Dirt that a robot vacuum's roller throws backward must not escape under the machine. This strip closes the gap between the roller's guard and the floor.
- Datum: roller axis for distances rearward, floor for heights, middle of the robot for widths (left positive); mm.
- It is fixed to the guard's flat underside, 10.5 above the floor, on a land from 19.9 to 27.5 behind the axis.
- The roller's vanes sweep from −68 to 125. A ramp on the guard starts at 133.9; four more ramps end at 20.2 behind the axis.
- The robot travels forward at 0.28 m/s over hard floors, short carpet and 13 mm sills; the strip has to give way and come back.
- 100,000 a year.

The section is the same all along, so I extrude it in natural rubber and cut it with a knife to 198 mm, from −66 to 132. That covers nearly the whole sweep and stays clear of the ramp at the left.

The foot is 1.2 mm thick and 6.8 mm wide, and is glued to the guard's land. It starts 20.3 mm behind the axis, just behind the four ramps.

From the foot's front edge a blade slopes down and back, 5 mm over its height, until it just touches the floor. Because it trails, forward travel doesn't make it dig in, and a sill folds it flat against the sole. It tapers from 1.4 to 1.0 mm, measured level. It still bends most at its root, but for the same push at the tip it gives over a quarter more than an even 1.4 mm blade, and so drags lightly. Natural rubber springs back well after each fold.

CAD program (CadQuery, mm):

```python
"""Guard lip. A rubber profile: its foot lies under the guard, and its blade trails on the floor and folds flat over a sill.
x runs to the left from the robot's middle, z up from the floor, and y rearward from a line 155 behind the roller's axis."""

import cadquery as cq

WALL = 3
ROLLER = (-155, 19.5)
GUARD_REAR = -127.5
MOUTH_HALF = 19.9
LIP_X, LIP_T, LIP_TRAIL = (-66, 132), 1.2, 5
FLOOR = 13.5
SOLE = FLOOR - WALL


def lip_corners():
    front, rear = ROLLER[0] + MOUTH_HALF + 0.4, GUARD_REAR - 0.4
    return [(front, SOLE), (front, SOLE - LIP_T), (front + LIP_TRAIL, 0), (front + LIP_TRAIL + LIP_T - 0.2, 0), (front + LIP_T + 0.2, SOLE - LIP_T), (rear, SOLE - LIP_T), (rear, SOLE)]


result = (
    cq.Workplane("YZ")
    .workplane(offset=LIP_X[0])
    .polyline(lip_corners())
    .close()
    .extrude(LIP_X[1] - LIP_X[0])
)
```
